We need the top of a servo that is splashed outdoors: it closes the gear room, carries the upper ends of the shafts and mounts the servo. Datum: its lower seam, plan centre, x toward the output; mm.

- Case below: 40.3 × 20.2, R1.2; lip 38.0 × 17.9, R1.4, 2 high, with a 0.6 cord round it.
- Output, x 10: shaft Ø6; bearing Ø10 × 2.5 from z 12.5, 240 N; seal ring 6 × 1 above; horn's spline from z 16.9.
- Gears: Ø17.3, x 10, z 5.5–9.8; Ø14.8, x −1, z 10.2–12.2; Ø14.8, x −10, z 3.6–5.1; Ø16.3, x −1, z 2.3–3.3.
- Pins Ø2: x −1 to z 14.7, 245 N; x −10 to z 15.0. Each has a bush Ø3.6 × 2.3 from z 12.5.
- Gear's stop rib: 2.6 wide, radius 7.7, z 9.8–12.2. Halt it at ±95° from +x; 373 N.
- Thread-forming 2 mm screws: x ±17.6, y ±7.5, up to z 7.5.
- Tray at z 3.4: isolator holes Ø4.5 on 48.7 × 10.

Yearly need: 30,000.

At 30,000 a year a mould pays, and glass-filled nylon is stiff enough for the ears and stops. The mould parts at the ears' underside, and nothing undercuts the pull along the shaft, so no slide is needed.

The sides are 1.1 mm thick. Corner columns take the screws in 1.6 mm pilots, with about 5 mm of thread, and are cut back to 8.9 mm radius round the output gear.

The bearing presses into a 9.94 mm pocket. Above it, a 7.6 mm seat squeezes the 1 mm ring to about 0.8 mm on the shaft. The bushes sit in bosses tied together by a rib.

Two solid lugs meet the gear's stop face to face. Their overlap is about 2.6 × 2.1 mm, so 373 N gives 69 MPa.

The ears are 2.5 mm thick with R0.8 roots and a rib on top. Their holes are slotted open to the ends. The raised deck and dome give height over the pins and the bearing.

CAD program (build123d, mm):

```python
"""Gear cover."""

import math
from functools import cache
from build123d import *

CASE_L, CASE_W, CORNER_R = 40.3, 20.2, 1.2
COVER_H = 13.7
DRAFT, CORE_DRAFT = 1, 0.5
WALL, FLOOR = 1.1, 1.2  # the cover's sides and flat top
EDGE_BREAK, LEAD_IN = 0.15, 0.3
SCREW_X, SCREW_Y = 17.6, 7.5
SCREW_PLACES = [(i * SCREW_X, j * SCREW_Y) for i in (1, -1) for j in (1, -1)]
LIP_PLAY = 0.05
LIP_R = 1.4
PLATEAU_H = 2.0
REBATE_W = 0.7
REBATE_H = 0.43
LIP_L, LIP_W = CASE_L - 2 * (WALL + LIP_PLAY), CASE_W - 2 * (WALL + LIP_PLAY)
SCREW_PITCH = 0.6
STAGES = [(0.3, 10, 53, 1.0), (0.3, 12, 48, 1.5), (0.3, 12, 48, 2.0), (0.4, 13, 42, 4.3)]
SHIFT = 0.35
THINNING = [0.025, 0.015, 0.01, 0.008]  # backlash of each gear, by stage: least where the output feels it most
CENTRES = [m * (pinion + wheel) / 2 for m, pinion, wheel, _ in STAGES]
FACES = [stage[3] for stage in STAGES]
OUTPUT_X = 10
CENTRE_X = OUTPUT_X - CENTRES[3]
SECOND_X = CENTRE_X - CENTRES[2]
GEAR_GAP, END_PLAY = 0.3, 0.05  # the levels from here to CEILING_Z count from the top of the case's lip, 2 above the seam
FIRST_WHEEL_Z = GEAR_GAP
SECOND_WHEEL_Z = FIRST_WHEEL_Z + FACES[0] + GEAR_GAP
THIRD_PINION_Z = SECOND_WHEEL_Z + FACES[1] + GEAR_GAP
OUTPUT_WHEEL_Z = THIRD_PINION_Z + 2 * END_PLAY
LUG_Z = OUTPUT_WHEEL_Z + FACES[3] + GEAR_GAP
THIRD_WHEEL_Z = LUG_Z + 2 * END_PLAY
CEILING_Z = THIRD_WHEEL_Z + FACES[2] + GEAR_GAP
PIN_ROOM_D, PIN_ROOM_H = 2.4, 0.5  # over each bush
BUSH_SEAT_D = 3.56
BUSH_L = 2.3
BEARING_W = 2.5
OUTER_SHOULDER_D = 9
POCKET_D = 9.94
STOP_W = 2.6
STOP_ANGLE = 95
BLEND_R = 0.3
POCKET_R = 2.55
SCREW_CLEAR_D = 2.2
COLUMN_R = 2.1
EAR_Z, EAR_T, EAR_SPAN, EAR_W, EAR_R = 3.4, 2.5, 53.8, 19.2, 1.8
EAR_HOLE_D, EAR_PITCH_X, EAR_PITCH_Y, EAR_SLOT_W = 4.5, 48.7, 10, 2.7
EAR_RIB_W, EAR_RIB_L, EAR_RIB_TIP, EAR_RIB_ROOT = 1.2, 6.3, 1.3, 2.2
SHOULDER_R, EAR_ROOT_R = 0.5, 0.8
INNER_R = 0.3
HOOD_H, HOOD_X, HOOD_W, HOOD_R, HOOD_DRAFT = 2.3, -14.8, 17.4, 0.8, 2
DOME_D, DOME_H = 18.6, 2.7
COLLAR_D, COLLAR_H, COLLAR_DRAFT = 11, 0.5, 30
SHAFT_HOLE_D, SHAFT_RING_SEAT_D, SHAFT_RING_SEAT_H = 6.3, 7.6, 1.3
BEARING_BOSS_D, BUSH_BOSS_D, RIB_T = 12.2, 5.8, 1.0
PILOT_D, PILOT_L, WHEEL_CLEAR_D = 1.6, 10, 17.8
LUG_L, LUG_FROM = 4, 5  # the solid stops; the upper bearing passes between them
COVER_TOP = COVER_H + DOME_H + COLLAR_H
STAND = (Align.CENTER, Align.CENTER, Align.MIN)


def lean(height, angle):
    return height * math.tan(math.radians(angle))


def level(z):
    return Plane.XY.offset(z)


def lip_outline(grow=0):
    with BuildSketch() as outline:
        RectangleRounded(LIP_L + 2 * grow, LIP_W + 2 * grow, LIP_R + grow)
    return outline.sketch


def corner_outline(radius):
    """Four corner fills, each rounded about its case screw and running out past the case."""
    size = 4 * POCKET_R
    with BuildSketch() as outline:
        with GridLocations(2 * (SCREW_X - radius) + size, 2 * (SCREW_Y - radius) + size, 2, 2):
            RectangleRounded(size, size, radius)
    return outline.sketch


def wheel_of(stage):
    return STAGES[stage][0], STAGES[stage][2], -SHIFT, THINNING[stage]


def tip_d(module, teeth, shift, *_):
    return module * (teeth + 2 + 2 * shift)


def hood_outline(inset=0):
    """The raised deck over the gear pins, and the round dome over the output bearing."""
    with BuildSketch() as deck:
        with Locations(((HOOD_X + inset + OUTPUT_X) / 2, 0)):
            RectangleRounded(OUTPUT_X - HOOD_X - inset, HOOD_W - 2 * inset, HOOD_R)
    with BuildSketch() as dome:
        with Locations((OUTPUT_X, 0)):
            Circle(DOME_D / 2 - inset)
    return deck.sketch, dome.sketch


def ear_plate():
    """Both ears, blended into a core that lies just inside the cover's drafted wall."""
    inset, reach = lean(EAR_T + 2 * EAR_ROOT_R, DRAFT), 2 * EAR_ROOT_R
    with BuildPart() as outline:
        with BuildSketch(level(EAR_Z)) as plan:
            RectangleRounded(EAR_SPAN, EAR_W, EAR_R)
        extrude(amount=EAR_T + reach, taper=DRAFT)
        extrude(plan.sketch, amount=-reach, taper=DRAFT)
    with BuildPart() as plate:
        with Locations((0, 0, EAR_Z)):
            Box(2 * EAR_SPAN, 2 * EAR_W, EAR_T, align=STAND)
        with BuildSketch(level(EAR_Z + EAR_T / 2)):
            RectangleRounded(CASE_L - 2 * inset, CASE_W - 2 * inset, CORNER_R - inset)
        extrude(amount=EAR_T, both=True)
        fillet([edge for face in plate.faces().filter_by(Axis.Z) for root in face.inner_wires() for edge in root.edges()], EAR_ROOT_R)
        add(outline.part, mode=Mode.INTERSECT)
    return plate.part


@cache
def make_gear_cover():
    ceiling, hood_ceiling = PLATEAU_H + CEILING_Z, COVER_H + HOOD_H - FLOOR
    lug_z, ears = PLATEAU_H + LUG_Z, ear_plate()
    with BuildSketch() as lugs:
        with Locations(Location((OUTPUT_X, 0), STOP_ANGLE)):
            with Locations((LUG_FROM, STOP_W / 2)):
                Rectangle(CASE_W / 2, LUG_L, align=Align.MIN)
        mirror(about=Plane.XZ)
        with Locations((CENTRE_X, 0)):
            Circle(tip_d(*wheel_of(2)) / 2 + GEAR_GAP, mode=Mode.SUBTRACT)
    with BuildSketch() as columns:
        add(corner_outline(COLUMN_R))
        with Locations((OUTPUT_X, 0)):
            Circle(WHEEL_CLEAR_D / 2, mode=Mode.SUBTRACT)
    with BuildPart() as room:
        extrude(lip_outline(LIP_PLAY), amount=ceiling, taper=CORE_DRAFT)
        fillet(room.edges().group_by(Axis.Z)[-1], INNER_R)
        for outline in hood_outline(FLOOR):
            extrude(level(ceiling) * outline, amount=hood_ceiling - ceiling, taper=HOOD_DRAFT)
        extrude(level(ceiling) * columns.sketch, amount=PLATEAU_H - ceiling, taper=CORE_DRAFT, mode=Mode.SUBTRACT)
        # Bosses for the bearing and the pin bushes, tied by a rib
        for x, d in ((OUTPUT_X, BEARING_BOSS_D), (CENTRE_X, BUSH_BOSS_D), (SECOND_X, BUSH_BOSS_D)):
            with BuildSketch(Plane((x, 0, ceiling))):
                Circle(d / 2)
            extrude(amount=hood_ceiling - ceiling, taper=-DRAFT, mode=Mode.SUBTRACT)
        with BuildSketch(Plane((0, 0, ceiling + GEAR_GAP))):
            Rectangle(2 * OUTPUT_X, RIB_T)
        extrude(amount=HOOD_H, taper=-DRAFT, mode=Mode.SUBTRACT)
        # Lugs that meet the output gear's stop face to face
        extrude(level(lug_z) * lugs.sketch, amount=hood_ceiling - lug_z, dir=(0, 0, 1), taper=-CORE_DRAFT, mode=Mode.SUBTRACT)
    with BuildPart() as cover:
        # The mould parts at the ears' underside
        with BuildSketch(level(EAR_Z)) as waist:
            RectangleRounded(CASE_L, CASE_W, CORNER_R)
        extrude(amount=COVER_H - EAR_Z, taper=DRAFT)
        fillet(cover.edges().group_by(Axis.Z)[-1], SHOULDER_R)
        extrude(waist.sketch, amount=-EAR_Z, taper=CORE_DRAFT)
        # Ears with slotted holes, and a rib on each
        add(ears)
        with BuildSketch(level(EAR_Z)):
            with GridLocations(EAR_PITCH_X, EAR_PITCH_Y, 2, 2):
                Circle(EAR_HOLE_D / 2)
        extrude(amount=EAR_T, taper=-DRAFT, mode=Mode.SUBTRACT)
        with BuildSketch(level(EAR_Z)):
            with GridLocations(EAR_SPAN, EAR_PITCH_Y, 2, 2):
                Rectangle(EAR_SPAN - EAR_PITCH_X, EAR_SLOT_W)
        extrude(amount=EAR_T, taper=-DRAFT, mode=Mode.SUBTRACT)
        root, tip, top = CASE_L / 2 - WALL / 2, CASE_L / 2 + EAR_RIB_L, EAR_Z + EAR_T
        with BuildSketch(Plane.XZ):
            Polygon((root, top), (tip, top), (tip - 0.2, top + EAR_RIB_TIP), (root, top + EAR_RIB_ROOT), align=None)
            mirror(about=Plane.YZ)
        extrude(amount=EAR_RIB_W / 2, both=True)
        # Raised deck, dome and collar
        for outline, height in zip(hood_outline(), (HOOD_H, DOME_H)):
            with BuildPart() as hood:
                extrude(level(COVER_H) * outline, amount=height, taper=HOOD_DRAFT)
                fillet(hood.edges().group_by(Axis.Z)[-1], BLEND_R)
        with BuildSketch(Plane((OUTPUT_X, 0, COVER_H + DOME_H))):
            Circle(COLLAR_D / 2)
        extrude(amount=COLLAR_H, taper=COLLAR_DRAFT)
        add(room.part, mode=Mode.SUBTRACT)
        extrude(lip_outline(LIP_PLAY + REBATE_W), amount=REBATE_H, mode=Mode.SUBTRACT)
        # Seats for the bearing, the shaft ring and the bushes
        with Locations((OUTPUT_X, 0, ceiling)):
            Cone(POCKET_D / 2 + LEAD_IN, POCKET_D / 2, LEAD_IN, align=STAND, mode=Mode.SUBTRACT)
            Cylinder(POCKET_D / 2, BEARING_W, align=STAND, mode=Mode.SUBTRACT)
            Cylinder(OUTER_SHOULDER_D / 2, BEARING_W + EDGE_BREAK, align=STAND, mode=Mode.SUBTRACT)
            Cylinder(SHAFT_RING_SEAT_D / 2, BEARING_W + EDGE_BREAK + SHAFT_RING_SEAT_H, align=STAND, mode=Mode.SUBTRACT)
            Cylinder(SHAFT_HOLE_D / 2, COVER_TOP - ceiling, align=STAND, mode=Mode.SUBTRACT)
        with Locations((CENTRE_X, 0, ceiling), (SECOND_X, 0, ceiling)):
            Cone(BUSH_SEAT_D / 2 + LEAD_IN, BUSH_SEAT_D / 2, LEAD_IN, align=STAND, mode=Mode.SUBTRACT)
            Cylinder(BUSH_SEAT_D / 2, BUSH_L, align=STAND, mode=Mode.SUBTRACT)
            Cylinder(PIN_ROOM_D / 2, BUSH_L + PIN_ROOM_H, align=STAND, mode=Mode.SUBTRACT)
        # Pilot holes for the case screws
        with BuildSketch(level(PLATEAU_H)):
            with Locations(*SCREW_PLACES):
                Circle(PILOT_D / 2)
        extrude(amount=PILOT_L, taper=CORE_DRAFT, mode=Mode.SUBTRACT)
        with Locations(*[(x, y, PLATEAU_H) for x, y in SCREW_PLACES]):
            Cone(SCREW_CLEAR_D / 2, PILOT_D / 2 - 0.1, SCREW_PITCH, align=STAND, mode=Mode.SUBTRACT)
    return cover.part


result = make_gear_cover()
```
